- What it is: the housing under a lift column that encloses a pan drive and carries a turning camera head, about 40 N, below it.
- Datum: centre of its open top. x is across, y along, in mm.
- Lid above: 160 × 186 with 14 mm corners, soft seal between. Four M4 standoffs from the lid end 84 below the datum, at (46, 72), (46, −58), (−46, 58), (−46, −72).
- Neck below: 49.95 spigot, 6 long, on the centre; four M4 threads on a 68 circle at 45°, screws from inside.
- Pan drive on the inner floor: two M4 screws at (43, 16) and (43, −2). Post: M3 at (−12, 30).
- Distance sensors: 15.9 in diameter, flush in both y ends, 41 down.
- Camera pods swing up to 93.7 below the datum.
- Indoors, in full view, dust and drips. 120 a year.

A deep closed tub in modest numbers suits sand casting: a pattern is cheap, and milling it from solid would turn most of a block into chips. A356 casts well and takes white powder coat.

The tub is 90 mm high, which leaves 3.7 mm over the swinging pods. Its sides are 4 mm thick and lean in 2 mm over 76 mm, about 1.5°, so the pattern draws. The lower edges are bevelled 14 mm.

Inside, a raised platform of 106 × 150 mm brings the floor to 6 mm, the length of the neck's spigot. Platform and underside are milled, so that drive and neck sit square to each other, and the 50 mm bore centres the neck. The rim is milled for the seal.

The neck's screws are countersunk from inside and the four that hold the base from below, so no head stands out on either face. Each end has a 16 mm hole for its sensor. One side carries a milled diamond-shaped groove.

CAD program (build123d, mm):

```python
"""Base. Built from its rim down."""

import math
from build123d import *

BASE = (160, 186)
BASE_R = 14
BASE_H = 90
BASE_BEVEL = 14
BASE_WALL, BASE_DRAFT, BASE_FLOOR, PLATFORM = 4, 2, 6, (106, 150)
PILLARS = [(s * 46, s * y) for s in (-1, 1) for y in (-58, 72)]  # a straight driver passes the pods
DIAMOND, DIAMOND_Z, DIAMOND_W, DIAMOND_DEPTH = (122, 44), -41, 6, 1.7
AISLE_Y = 92
NECK_SPIGOT = 50
NECK_PCD = 68
SLIP_POST = (-12, 30)
WORM_CENTRES = 27.05
EAR_HOLES = ((-16, -16), (2, -16))
SONAR_D = 16
CLEARANCE = {3: 3.4, 4: 4.5, 5: 5.5, 6: 6.6, 8: 8.4}
LEAD_IN = 0.5
FACING = {"+z": Rot(0, 0, 0), "-z": Rot(180, 0, 0), "+x": Rot(0, 90, 0), "-x": Rot(0, -90, 0), "+y": Rot(-90, 0, 0), "-y": Rot(90, 0, 0)}
UNDER = (Align.CENTER, Align.CENTER, Align.MAX)
CUT = Mode.SUBTRACT


def at(x, y, z, way="+z"):
    """A place whose z axis points the given way; a hole goes in against it, a screw's head stands out along it."""
    return Pos(x, y, z) * FACING[way]


def circle_of(count, pcd, start=0):
    return [(pcd / 2 * math.cos(a), pcd / 2 * math.sin(a)) for a in (math.radians(start + 360 * k / count) for k in range(count))]


def drill(places, d, depth):
    with Locations(*places):
        Cylinder(d / 2, depth, align=UNDER, mode=CUT)


def countersink(places, across, d):
    with Locations(*places):
        Cone(d / 2, across / 2, (across - d) / 2, align=UNDER, mode=CUT)


def sunk(places, d, depth):
    """A clearance hole for an ISO 10642 screw."""
    drill(places, CLEARANCE[d], depth)
    countersink(places, 2.24 * d, CLEARANCE[d])


def seat(places, d, depth):
    """A bore that fits, with its lead-in."""
    drill(places, d, depth)
    countersink(places, d + 2 * LEAD_IN, d)


def rounded(size, radius, plane=Plane.XY, centre=(0, 0)):
    with BuildSketch(plane, mode=Mode.PRIVATE) as sketch:
        with Locations(centre):
            RectangleRounded(*size, radius)
    return sketch.sketch


BOTH = (Rot(0, 0, 0), Rot(0, 0, 180))
NECK_HOLES = circle_of(4, NECK_PCD, 45)
AISLE_AT = [side * at(0, AISLE_Y, DIAMOND_Z, "+y") for side in BOTH]


def tub(rows):
    """A body through rows of (z, how far inside the rim, corner radius)."""
    with BuildPart(mode=Mode.PRIVATE) as body:
        loft([rounded([v - 2 * inside for v in BASE], radius, Plane.XY.offset(z)) for z, inside, radius in rows], ruled=True)
    return body.part


KNEE = BASE_BEVEL - BASE_H
BASE_OUTSIDE = [(0, 0, BASE_R), (KNEE, BASE_DRAFT, BASE_R - BASE_DRAFT), (-BASE_H, BASE_DRAFT + BASE_BEVEL, 6)]
BASE_INSIDE = [(0, BASE_WALL, BASE_R - BASE_WALL), (KNEE + 2, BASE_DRAFT + BASE_WALL, BASE_R - BASE_DRAFT - BASE_WALL), (5 - BASE_H, BASE_DRAFT + BASE_WALL + 11, 4)]


def diamond():
    with BuildSketch(Plane((BASE[0] / 2, 0, DIAMOND_Z), (0, 1, 0), (1, 0, 0)), mode=Mode.PRIVATE) as line:
        corners = [(DIAMOND[0] / 2, 0), (0, DIAMOND[1] / 2), (-DIAMOND[0] / 2, 0), (0, -DIAMOND[1] / 2)]
        for a, b in zip(corners, corners[1:] + corners[:1]):
            SlotCenterPoint(((a[0] + b[0]) / 2, (a[1] + b[1]) / 2), a, DIAMOND_W)
    return line.sketch


floor = BASE_FLOOR - BASE_H
with BuildPart() as base:
    add(tub(BASE_OUTSIDE))
    add(tub(BASE_INSIDE), mode=CUT)
    extrude(rounded(PLATFORM, 8, Plane.XY.offset(floor)), -2)
    extrude(diamond(), -DIAMOND_DEPTH - BASE_DRAFT * DIAMOND_Z / KNEE, mode=CUT)
    seat([at(0, 0, -BASE_H, "-z")], NECK_SPIGOT, BASE_FLOOR)
    sunk([at(x, y, floor) for x, y in NECK_HOLES], 4, BASE_FLOOR)
    sunk([at(x, y, -BASE_H, "-z") for x, y in PILLARS], 4, BASE_FLOOR)
    drill([at(WORM_CENTRES - z, -y, floor) for y, z in EAR_HOLES], 4, BASE_FLOOR)
    drill([at(*SLIP_POST, floor)], 3, BASE_FLOOR)
    drill([place * Pos(0, 0, 1) for place in AISLE_AT], SONAR_D, BASE_WALL + 2)

result = base.part
```
